A lever that lets a servo's pushrod move a foam flap on a drone's wing. Measure x aft from the hinge line and z up from the flap's underside, where the hinge lies.

- The pushrod is a 1 mm wire with a bent end. It must take hold 12.5 mm below the hinge, at x 3.5, and turn freely there.
- It pushes or pulls with up to 20 N, roughly along x.
- The flap is foam of 150 kg/m³ behind a 1 mm sheet of the same. At the lever's place it has a solid rib 8 mm wide, about 7 mm high at x 31 and higher ahead of that.
- The flap swings 20 degrees each way, in dry weather.
- Its hinge is a tape 0.1 mm thick, stuck to the underside as far as x 5. The lever must stay clear of it.
- Four a year, light and cheap.

Foam is the weak partner, so the load has to be spread. 20 N at 12.5 mm give 250 N mm, which a tab 25.5 mm long passes on through its two sides. It reaches 5 mm up, 4 of them in the rib, and loads the glue there with about 0.4 MPa of shear.

Below the flap the lever is 5.6 mm wide and 1.5 mm thick. Where the brace begins, 8 mm above the eye, it bears 20 × 8 / (1.5 × 5.6² / 6) = 20 MPa, about half of what ASA stands. From there its back widens along a slope into the tab, as the bending grows toward the flap. Its front ends 0.4 mm under the flap, to clear the hinge's tape, and from the inner corner there it is only 3.7 mm aslant to the sloping back. That is the weakest place: its middle lies 10.6 mm above the eye, so it bears 20 × 10.6 / (1.5 × 3.7² / 6) = 62 MPa, half as much again as ASA stands. As drawn, the lever doesn't bear the 20 N.

The brace must begin lower and reach further back: from 4 mm above the eye (x 6.3, z -8.5) to the flap at x 15. That leaves 6.3 mm at the corner, with the middle 9.8 mm above the eye, and 20 × 9.8 / (1.5 × 6.3² / 6) = 20 MPa, about half of what ASA stands.

It is printed flat in ASA, so the layers lie in the plane of the bending and the pushrod can't peel them apart. The eye is drilled to 1.1 mm, which lets the wire turn with little play.

CAD program (OpenSCAD, mm):

```openscad
// Aileron horn, drawn lying flat: x is aft, y is up (the brief's z), and z runs across its thickness.

$fn = 96;

play = 0.1;  // of a pin in a drilled eye

// from the hinge
horn_x = [5.5, 31];
horn_t = 1.5;
horn_eye = [3.5, -12.5];
horn_depth = 5;

pushrod_d = 1;

front = horn_x[0];
rear = horn_x[1];
x = horn_eye[0];
z = horn_eye[1];
half = 2.8;

module horn_profile() {
    difference() {
        union() {
            polygon([
                [x - half, z], [x + half, z], [x + half, -4.5],
                [front + 6.5, 0], [rear, 0], [rear, horn_depth], [front, horn_depth],
                [front, -0.4], [x - half, -0.4]
            ]);
            translate(horn_eye) circle(r = half);
        }
        translate(horn_eye) circle(d = pushrod_d + play);
    }
}

module horn() {
    linear_extrude(height = horn_t, center = true) horn_profile();
}

horn();
```
